Design the shaft that brings torque from a chain wheel inside a robot's hull to the track wheel outside. Positions are from the middle of the track, outward positive, in mm.

- Chain wheel: splined hub ISO 14 6 x 23 x 28, from −139.6 to −107.6. The chain pulls 5.3 kN in the plane at −135.
- Rotary seal for 30 mm, from −98.5 to −91.5; its free lips measure 29.4 mm. Mud and water outside.
- Bearing inner rings, bore 30: −87.9 to −49.8, and 94.1 to 132.2.
- Wheel hub, bore 30: −49.8 to 49.8, with keyways for two 8 x 7 keys, 180° apart. The wheel must not wander outward.
- Torque 173 N m rated, 346 peak; 112 rpm.
- Fitted from outside, through a 42 mm hole, the wheel, the inner bearing and the seal, without harming the lips.
- 200 a year.

The weakest section is where the spline grooves end, with a 22 mm core. There the chain, about 30 mm away, bends it with 160 N m, or 150 MPa, and the peak torque adds 165 MPa of shear: some 325 MPa combined. Plain carbon steel would leave little, so I take 42CrMo4, which yields above 650 MPa when quenched and tempered.

The splines must pass the seal first. I turn their crests down to 27.3 mm, which clears the lips by 1 mm all round, and a 20° cone then opens the lips onto the 30 mm land. That land is hardened and ground. Both keyseats are 90 mm long and end inside the hub, so none crosses the seal.

A 36 mm collar between hub and outer bearing holds the wheel in place and still goes through the 42 mm hole. The shaft is turned, 274 mm long, with splines and keyseats milled.

The model, in FreeCAD:

```python
"""Drive shaft. Its splines centre on their flanks. Their crests are turned down to the seal's lead-in, so that they pass through the lips without touching them."""

import math
import FreeCAD as App
import Part
from FreeCAD import Vector

TRACK_X = 515
SHAFT_D = 30
COLLAR_D = 36
UCF_RING = (2.1, 40.2)
UCFC_SPIGOT = (80, 8)
SEAL_SEAT_DEEP = 16.5
SEAL_LEAD = (27.3, 20)
SLIP = 0.02  # h7: what comes off a shaft that slides into its bore
HULL_X = 425
BEAM_X = 607
TOOTH_W = 9.1
CHAIN_X = 380
WHEEL_BOSS = (85, 32)
SPLINES = 6
WHEEL_SPLINE = (23, 28, 6)
SPLINE_RELIEF = 0.5
WHEEL_KEY = (8, 7, 90, 4)
DRIVE_KEYS = (0, 180)
Z = Vector(0, 0, 1)


def tan(angle):
    return math.tan(math.radians(angle))


def sin(angle):
    return math.sin(math.radians(angle))


def polygon(*points):
    return Part.Face(Part.makePolygon([*points, points[0]]))


def turned(*outline):
    """A round piece about z from its half section, (radius, z) all the way round."""
    return polygon(*[Vector(x, 0, z) for x, z in outline]).revolve(Vector(), Z, 360)


def keyseat(key, shaft_d, z):
    """The room of a parallel key on the +x side of a shaft along z."""
    x, w, end = shaft_d / 2 - key[3], key[0] / 2, key[2] / 2
    straight = end - w
    a, b = Vector(x, -w, z - straight), Vector(x, w, z - straight)
    c, d = Vector(x, w, z + straight), Vector(x, -w, z + straight)
    slot = Part.Wire([
        Part.Arc(a, Vector(x, 0, z - end), b).toShape(),
        Part.LineSegment(b, c).toShape(),
        Part.Arc(c, Vector(x, 0, z + end), d).toShape(),
        Part.LineSegment(d, a).toShape(),
    ])
    return Part.Face(slot).extrude(Vector(key[1], 0, 0))


END_HUB_X = HULL_X + UCF_RING[1]
END_HUB_L = 2 * (TRACK_X - END_HUB_X)
SEAL_HOUSING_X = HULL_X + UCFC_SPIGOT[1]  # its outer face
SEAL_X = SEAL_HOUSING_X - SEAL_SEAT_DEEP
SPLINE_X = CHAIN_X - TOOTH_W / 2 + WHEEL_BOSS[1]  # the outer end of the chain wheel, and of the shaft's full splines
SPLINE_ROOT = WHEEL_SPLINE[0] / 2 - SPLINE_RELIEF
SPLINE_GAP = 2 * (SPLINE_ROOT - (WHEEL_SPLINE[2] / 2 - SLIP) / sin(180 / SPLINES)) * tan(180 / SPLINES)  # between two teeth, at the root
SEAL_LAND_X = SEAL_X - 0.8  # the top of the lead-in


def end_shaft(inner_end, keys):
    """z = 0 is the middle of the track; inner_end is the half section up to the inner journal. The collar lies between the hub and the outer bearing."""
    r, collar = (SHAFT_D - SLIP) / 2, COLLAR_D / 2
    hub, bearing, end = END_HUB_L / 2, BEAM_X + UCF_RING[0] - TRACK_X, round(BEAM_X + UCF_RING[1] + 2 - TRACK_X)
    shaft = turned(*inner_end, (r, hub), (collar, hub), (collar, bearing), (r, bearing), (r, end - 1), (r - 1, end), (0, end))
    for turn in keys:
        shaft = shaft.cut(keyseat(WHEEL_KEY, SHAFT_D, 0).rotated(Vector(), Z, turn))
    return shaft


def spline_way(r, start):
    """The room between two teeth, on the +x side: it widens outwards, and its outer end is round."""
    end = SPLINE_X - TRACK_X
    root, top = SPLINE_GAP / 2, SPLINE_GAP / 2 + (r - SPLINE_ROOT) * tan(180 / SPLINES)
    section = polygon(Vector(SPLINE_ROOT, -root, end), Vector(SPLINE_ROOT, root, end), Vector(r, top, end), Vector(r, -top, end))
    half = polygon(Vector(SPLINE_ROOT, 0, end), Vector(SPLINE_ROOT, root, end), Vector(r, top, end), Vector(r, 0, end))
    straight = section.extrude(Z * (-2 * (end - start)))
    round_end = half.revolve(Vector(0, 0, end), Vector(1, 0, 0), 180)
    return straight.fuse(round_end).removeSplitter()


r, crest, start, land = (SHAFT_D - SLIP) / 2, SEAL_LEAD[0] / 2, round(CHAIN_X - TOOTH_W / 2) - TRACK_X, SEAL_LAND_X - TRACK_X
shaft = end_shaft([(0, start), (crest - 0.5, start), (crest, start + 0.5), (crest, land - (r - crest) / tan(SEAL_LEAD[1])), (r, land)], DRIVE_KEYS)
way = spline_way(r, start)
for k in range(SPLINES):
    shaft = shaft.cut(way.rotated(Vector(), Z, (k + 0.5) * 360 / SPLINES))

result = shaft.removeSplitter()
Part.show(result)
```
